A deep-sea vehicle lands on two level runners of round tube, 80 mm across with 8 mm walls, and this part carries each end of a runner up to the rail above. Take the axis of the rising leg as x = 0 and the runner's axis as z = 0: the runner is cut off at x = 490 mm, the rail's flat underside lies at z = 490 mm with a 12 mm vent hole at x = 30 mm, and at the bow an 80 mm long post stands on the part at x = 405 mm, with a gusset reaching 90 mm from it towards x = 0. At the stern the nearest post stands on the runner itself, at x = 727 mm. One corner can land first with 18 kN downwards and 4.5 kN sideways, the whole part floods with sea water at 600 bar, and four are needed a year.

The part continues the runner, so I take the same tube, 80 x 8 mm in 6061, and butt weld it all round.

The bend has a centre-line radius of 230 mm. It ends at x = 230 mm, and the gusset's foot starts at 405 - 40 - 90 = 275 mm, so post and gusset stand on straight tube. At this radius the outer wall stretches by 40 / 230 = 17 %, more than hardened 6061-T6 bears. The tube is therefore bent soft and aged afterwards.

The stern is the worse end, as the tube spans 727 mm there between leg and post. If the vehicle lands on the butt weld, both loads together make 18.6 kN. The moment is 18.6 kN x 490 x 237 / 727 = 2.97 kN m, and over 29,700 mm³ that is 100 MPa. Metal beside a weld bears about 110 MPa.

The 64 mm bore reaches under the rail's vent hole, so no air stays in the leg. Both legs are 490 mm long, so it can't be fitted the wrong way round.

CAD program (CadQuery, mm):

```python
"""Runner end."""

import cadquery as cq

RUNNER_D = 80
RUNNER_WALL = 8
RUNNER_BEND = 230
RUNNER_END = 490
SLED_TOP = 590
SLED_RAIL = (80, 60, 8)
UNDER_RAIL = SLED_TOP - SLED_RAIL[1]
RUNNER_RISE = UNDER_RAIL - RUNNER_D / 2

path = (
    cq.Workplane("XZ")
    .moveTo(0, RUNNER_RISE)
    .lineTo(0, RUNNER_BEND)
    .tangentArcPoint((RUNNER_BEND, 0), relative=False)
    .lineTo(RUNNER_END, 0)
)

end = (
    cq.Workplane("XY")
    .workplane(offset=RUNNER_RISE)
    .circle(RUNNER_D / 2)
    .circle(RUNNER_D / 2 - RUNNER_WALL)
    .sweep(path)
)

result = end
```
